Two batteries stand side by side on the steel floor of a mower's electrics box, and something must keep them from sliding back when the machine climbs or hits a bump. Each is 181 mm long, 77 wide and 167 high and weighs 6.2 kg. Their front ends already rest against a beam. Their rear faces stand 11.5 mm ahead of the box's rear wall, where a hatch opens down to the floor. A padded steel strap over both, 96 mm ahead of their rear faces, is bolted to the floor and holds them down; it comes off before they do.

A self-adhesive foam strip, 110 × 6 × 3 mm, goes between the batteries and your piece and is squeezed to 2 mm. The batteries come out through the hatch, and there is only 12 mm of free height above them. Allow a 3 g knock, 365 N for the pair. One per machine, 300 a year.

The free height decides this one: the batteries have to be lifted over the stop with only 12 mm to spare above them. So it is a low strip, 7 mm high, and an 8 mm lift clears it.

Seven millimetres still backs the 6 mm foam strip fully. The length of 120 mm takes the 110 mm strip, which bears on 55 mm of each battery. I cut it by laser from 4.8 mm mild steel and weld it to the floor, then coat it with the box.

The knock of 365 N acts about 3.5 mm up, which bends the foot at only 3 MPa, so thickness is no concern. So low a stop keeps the batteries from sliding, but not from tipping: the knock acts at their mid-height, 80 mm above the strip's middle, and turns them with 29 N m, while their weight holds only 11. The strap holds the other 18 N m with about 190 N, so it must be bolted down before the machine moves. The top corners have a 3 mm radius.

The model, in CadQuery:

```python
"""Battery stop, drawn lying down: y = 0 is the foot on the floor, y points up, and z runs through the thickness."""

import cadquery as cq

T5 = 4.76


def make_battery_stop():
    return (
        cq.Workplane("XY")
        .rect(120, 7)
        .extrude(T5 / 2, both=True)
        .translate((0, 3.5, 0))
        .edges("|Z and >Y")
        .fillet(3)
    )


result = make_battery_stop()
```
